The front half of a drone's tilting camera housing holds the camera, its window and half of the servo that tilts it. Origin on the tilt axis, x along it, forward is −y. The back half meets it at y = 0, with screws of 1.4 mm coming through at x = ±3.6, z = −7. Fixed journals, 6 across, enter from both sides as far as x = ±9.1, and their shoulders leave 21.8 mm between them. The one at +x holds the servo's shaft; the one at −x is hollow, and the servo's and the camera's leads leave through it.

The servo fills x −4.6 to 8.4, y ±4, z −4 to 12. The camera is 8 x 8 x 3 with a lens barrel 6.5 across and 1 long, on an axis at x = 2, z = 7.8. A clear pane 15.0 x 10.4 x 1.2 covers it, centred at x = 0. The housing tilts from ahead to straight down with the floor 30 below the axis. The servo gives 8 N·mm. 200,000 a year.

The servo's torque is small, so weight matters more than strength: ABS, moulded with 1.1 mm walls. The mould parts on the y = 0 joint, which also halves the 6.2 mm journal bores, so the housing closes round the journals and needs no bearing caps.

The body is 21.2 mm wide, 0.3 mm clear of the shoulder on each side. A snout carries the pane in a recess 1.2 mm deep. The rim round it stands 0.4 mm further forward and takes the scratches when the nose touches something. That puts the front 16.4 mm from the axis, so pointing down it stays 13.6 mm off the floor.

Behind the pane a 6.7 mm hole centres the lens barrel, and four ribs keep the square module level, since a turned sensor would tilt the picture. Two more ribs cradle the servo. The screws from the back half bite in two 3.2 mm bosses. Eight low ribs run along the top.

CAD program (CadQuery, mm):

```python
"""Camera front."""

import cadquery as cq
from math import hypot, radians, tan

SMALL_WALL = 1.1  # the housing's wall
RIB = 1
DRAFT = 1
PLAY = 0.1  # on each side
SMALL_PILOT = 1.1
SMALL_BOSS = 3.2
CAMERA = [(7.5, -10.6, 2.5), (10.6, -4, 2.5), (10.6, 15.2, 3)]  # x, z
CAMERA_FRONT = [(-10.4, 2), (-8.4, 0.2), (3, -0.1)]
SNOUT = [(9.8, 0.5, 4.5), (9.8, 14.9, 4.5)]
SNOUT_TIERS = [(-16, 0.6), (-15.2, 0.3), (-5, 0)]
PANE, PANE_Z, LENS_X, BEZEL_H = (15.2, 10.6, 1.2), 7.8, 2, 0.4
CAMERA_SCREWS = (3.6, -7)
SERVO_X = (-4.6, 8.4)
SERVO_W = 8
SERVO_Z = (-4, 12)
JOURNAL_D = 6
MODULE_W = 8  # side of the square camera module


def both_sides(half):
    return half + [(-x, *rest) for x, *rest in half[::-1]]


def shifted(corners, by):
    """The corners of an anticlockwise outline, moved inward."""
    out, n = [], len(corners)
    for i, p in enumerate(corners):
        ways = [(b[0] - a[0], b[1] - a[1]) for a, b in ((corners[i - 1], p), (p, corners[(i + 1) % n]))]
        (ax, ay), (bx, bv) = [(x / hypot(x, y), y / hypot(x, y)) for x, y in ways]
        k = by / (1 + ax * bx + ay * bv)
        ease = [max(e - k * (ax * bv - ay * bx), 0.3) if e else 0 for e in p[2:]]
        out.append((p[0] - k * (ay + bv), p[1] + k * (ax + bx), *ease))
    return out


def eased(corners, y):
    """The edges of a closed outline (x, z) with rounded corners, at the level y."""
    n, points = len(corners), [cq.Vector(c[0], y, c[1]) for c in corners]

    def toward(i, k):
        way = points[k % n] - points[i]
        return points[i] + way.normalized() * min(corners[i][2], way.Length * (0.48 if corners[k % n][2] else 0.95))

    edges = []
    for i in range(n):
        if corners[i][2]:
            edges.append(cq.Edge.makeBezier([toward(i, i - 1), points[i], toward(i, i + 1)]))
        edges.append(cq.Edge.makeLine(toward(i, i + 1), toward((i + 1) % n, i)))
    return edges


def ruled(outlines):
    """A solid that runs straight from each outline to the next; its flat faces are true planes."""
    faces = [cq.Face.makeFromWires(cq.Wire.assembleEdges(o)) for o in (outlines[0], outlines[-1])]
    for near, far in zip(outlines, outlines[1:]):
        for a, b in zip(near, far):
            if a.geomType() == "LINE":
                p = [a.startPoint(), a.endPoint(), b.endPoint(), b.startPoint()]
                faces.append(cq.Face.makeFromWires(cq.Wire.makePolygon(p, close=True)))
            else:
                faces.append(cq.Face.makeRuledSurface(a, b))
    return cq.Workplane(obj=cq.Solid.makeSolid(cq.Shell.makeShell(faces)))


def tiered(corners, tiers, wall=0):
    """A solid through one outline at several levels of y, each with its inset. With wall: the room inside it."""
    if wall:
        side = [(-60, tiers[0][0]), *[(-inset, w) for w, inset in tiers], (-60, tiers[-1][0])]
        tiers = [(w, -r) for r, w in shifted(side, wall)[1:-1]]
    return ruled([eased(shifted(corners, inset), w) for w, inset in tiers])


def block(x, y, z):
    """A box between pairs of coordinates."""
    return cq.Workplane(origin=(x[0], y[0], z[0])).box(x[1] - x[0], y[1] - y[0], z[1] - z[0], centered=False)


def fin(x, z, tip, root, draft=DRAFT):
    """A rib or block along y that has the given size at its tip and widens toward its root."""
    corners = [(x[0], z[0], 0), (x[1], z[0], 0), (x[1], z[1], 0), (x[0], z[1], 0)]
    return tiered(corners, [(tip, 0), (root, -abs(root - tip) * tan(radians(draft)))])


def boss(at, d, h, draft=0.7):
    """A round boss that is d across at the joint and widens toward its root."""
    return cq.Solid.makeCone(
        d / 2, d / 2 + h * tan(radians(draft)), h, cq.Vector(at[0], 0, at[1]), cq.Vector(0, -1, 0)
    )


def pilot(at, depth, d, draft=0.01):
    """A pilot hole with its lead-in, from the joint toward the front."""
    r = d / 2 + 0.02
    return (
        cq.Workplane("XY")
        .polyline([(0, 1), (d / 2 + 0.25, 1), (d / 2 + 0.25, 0), (r, -0.25), (r - draft * depth, -depth), (0, -depth)])
        .close()
        .revolve(360, (0, 0, 0), (0, 1, 0))
        .translate((at[0], 0, at[1]))
    )


def camera_skin(wall=0):
    """The housing's front, running on past the joint."""
    body = tiered(both_sides(CAMERA), CAMERA_FRONT, wall)
    snout = tiered(both_sides(SNOUT), SNOUT_TIERS, wall)
    if wall:
        snout = snout.intersect(block((-20, 20), (SNOUT_TIERS[0][0] + PANE[2] + wall, 0), (-20, 20)))
    return body.union(snout)


def servo_cradle():
    """Two ribs round the servo; the left one closes its end and is notched for the leads."""
    (a, b), (low, high), tip, root = SERVO_X, SERVO_Z, -1.2, -17
    left = fin((a - 1.15, a + 0.7), (-4.6, 16), tip, root, 0.6)
    right = fin((b - 3, b - 1.9), (-4.6, 1.8), tip, root, 0.6)
    left = left.cut(fin((a - 2, a + 2), (-2.5, 7.5), root, -tip))
    servo = block((a - 0.05, b + 1), (-SERVO_W / 2 - 0.05, SERVO_W / 2 + 0.05), (low - 1, high + 0.05))
    return [rib.cut(servo) for rib in (left, right)]


def camera_screw_places():
    return [(s * CAMERA_SCREWS[0], CAMERA_SCREWS[1]) for s in (1, -1)]


def journal_bore():
    return cq.Workplane("YZ").circle(JOURNAL_D / 2 + 0.1).extrude(15, both=True)


def pane_outline(grow):
    x, z = PANE[0] / 2 + grow, PANE[1] / 2 + grow
    return both_sides([(x, PANE_Z - z, 3.2 + grow), (x, PANE_Z + z, 3.2 + grow)])


nose, top = SNOUT_TIERS[0][0], CAMERA[2][1]
bosses = [boss(at, SMALL_BOSS, 10) for at in camera_screw_places()]
# four ribs keep the camera module level
grip = MODULE_W / 2 + PLAY
ribs = [
    fin((x - RIB / 2, x + RIB / 2), z, nose + 5, nose)
    for x in (LENS_X - 3.2, LENS_X + 3.2)
    for z in ((0.5, PANE_Z - grip), (PANE_Z + grip, top))
]
room = camera_skin(SMALL_WALL)
for feature in [*bosses, *ribs, *servo_cradle()]:
    room = room.cut(feature)

half = camera_skin()
for k in range(8):
    x = 1.9 * (k - 3.5)
    half = half.union(fin((x - 0.45, x + 0.45), (top - 0.8, top + 0.3), -8, 1, 0.6))
half = (
    half.union(tiered(pane_outline(1), [(nose - BEZEL_H, 0.15), (nose + 0.5, 0)]))
    .cut(block((-20, 20), (0, 20), (-20, 20)))
    .cut(room)
    .cut(tiered(pane_outline(0), [(nose - 1, 0), (nose + PANE[2], 0)]))
    .cut(cq.Workplane("XZ", origin=(LENS_X, nose, PANE_Z)).circle(6.7 / 2).extrude(-3))
)
for at in camera_screw_places():
    half = half.cut(pilot(at, 6, SMALL_PILOT))

result = half.cut(journal_bore())
```
